The camera on our plant scanner looks down through a glass window at the end of a tube. Something has to hold the glass in and keep it pressed on its seal.

Datum is the tube's lower end face, on the lens axis. The tube's rim is 76 mm across there. The glass, 58 mm in diameter and 3 mm thick, lies in a recess and is flush with the end face once the O-ring behind it is squeezed. The rim has four M3 threads, 6 mm deep, on a 68 mm circle. The camera needs a clear opening of 48 mm.

This is the lowest point of the camera head and dips among leaves, so nothing should catch them. Users' own instruments surround the tube, from 80 mm across outward. Mist and drips are normal. 40 a year.

A flat ring covers both the glass's edge and the rim. As glass and rim are flush, screwing the ring down flat squeezes the O-ring by the amount that the recess sets, and no more.

The bore is 50 mm. It clears the camera's 48 mm opening by 1 mm all round and still overlaps the glass by 4 mm. The outside is 76 mm, level with the rim, so there is no step for a leaf to hook on.

For the same reason the four M3 screws are countersunk. That sets the thickness: the countersink takes about 1.7 mm, and a 3 mm ring keeps metal under the heads. The screws then go 5 mm into the tube's threads.

It is cut by laser from 6061-T6 sheet, drilled and countersunk in a jig, tumbled and anodised black, so that it throws no glare into the lens.

CAD program (FreeCAD, mm):

```python
"""Bezel."""

import FreeCAD as App
import Part
from FreeCAD import Vector
import math

SIDES = (-1, 1)
CLEAR = {3: 3.4, 4: 4.5, 5: 5.5, 6: 6.6, 8: 9}
TUBE_BORE = 48
TUBE_RIM = 76
BEZEL_PCD = 68
BEZEL_T = 3


def square(size, centre=(0, 0)):
    return [(centre[0] + u * size / 2, centre[1] + v * size / 2) for u in SIDES for v in SIDES]


def on_circle(diameter):
    return square(diameter / math.sqrt(2))


def countersink(size, depth, mouth):
    diameter = CLEAR[size]
    sink = (2.24 * size - diameter) / 2
    hole = Part.makeCylinder(diameter / 2, depth, mouth)
    cone = Part.makeCone(diameter / 2 + sink, diameter / 2, sink, mouth)
    return [hole, cone]


def make_bezel():
    base = Vector(0, 0, -BEZEL_T)
    bezel = Part.makeCylinder(TUBE_RIM / 2, BEZEL_T, base)
    bezel = bezel.cut(Part.makeCylinder(TUBE_BORE / 2 + 1, BEZEL_T, base))
    for x, y in on_circle(BEZEL_PCD):
        for tool in countersink(3, BEZEL_T, Vector(x, y, -BEZEL_T)):
            bezel = bezel.cut(tool)
    return bezel.removeSplitter()


result = make_bezel()
Part.show(result)
```
